When an undersea vehicle is lifted out beside its ship, it swings against the side. This member takes the blow ahead of the hull, and also supports the outer edge of an arm's mounting plate.

- Datum: the centre of the spherical hull.
- The axis runs fore and aft at centre height, 643 mm to one side.
- At the rear it is welded to a curved pad with an outside radius of 808 mm.
- Its front end lies 1,147 mm ahead of the centre. A domed tip will be turned to plug into it.
- The 25 mm mounting plate has its top face 15 mm below the axis and will be cut to fit.
- Loads: 20 kN end-on, and up to 1,100 N m of bending from the arm.
- Depth: 500 m, where the sea presses with 5 MPa. The welds at pad and tip shut the tube, and it stays dry inside.
- Sea water, painted. Four a year.

A round tube suits a push along its axis and offers nothing for ropes to catch on. Mild steel tube of 83 mm with an 8 mm wall has 1,885 mm² of section, so 20 kN gives 11 MPa. If the arm's whole 1,100 N m went into the tube alone, it would add 34 MPa. At depth the sea's 5 MPa on the closed tube puts 29 MPa round the wall and 14 MPa along it. All are small against 235 MPa, which leaves room for rust and glancing blows.

The piece is sawn at both ends. The front is square, for the tip. The rear is mitred by 52.7°, since the axis meets the pad at asin(643 / 808). Along its axis the tube is 658 mm long.

The mitre is flat while the pad is curved, so the cut stands off by up to 3 mm at the ends of its oval. The weld closes that gap, and no shaped cut is needed.

CAD program (FreeCAD, mm):

```python
"""Front guard. The origin is where its axis meets the pad; z runs forward along the tube, and x outward to its side of the vehicle.
The hull's centre lies at x = -643, z = -489."""

import FreeCAD as App
import Part
from FreeCAD import Vector
from math import asin, degrees, sqrt

HULL_R, HULL_Z = 800, 1360
GUARD_D = 83
GUARD_WALL = 8
GUARD_FRONT = Vector(643, -1147, HULL_Z)
GUARD_PAD_THICK = 8
CENTRE = Vector(0, 0, HULL_Z)


def stub(tip, way, r):
    """Mitre and length of a tube that runs from the hull to its tip."""
    along = (tip - CENTRE).dot(way)
    aside = tip - CENTRE - way * along
    root = sqrt(r ** 2 - aside.Length ** 2)
    return degrees(asin(aside.Length / r)), along - root


def ring(d, bore, low, high):
    base = Vector(0, 0, low)
    outer = Part.makeCylinder(d / 2, high - low, base)
    return outer.cut(Part.makeCylinder(bore / 2, high - low, base))


def mitre_cut(shape, angle):
    size = 400
    below = Part.makeBox(size, size, size, Vector(-size / 2, -size / 2, -size))
    return shape.cut(below.rotated(Vector(0, 0, 0), Vector(0, 1, 0), angle))


d = GUARD_D
wall = GUARD_WALL
mitre, length = stub(GUARD_FRONT, Vector(0, -1, 0), HULL_R + GUARD_PAD_THICK + 0.1)

part = ring(d, d - 2 * wall, -d, length)
part = mitre_cut(part, mitre)

result = part
Part.show(result)
```
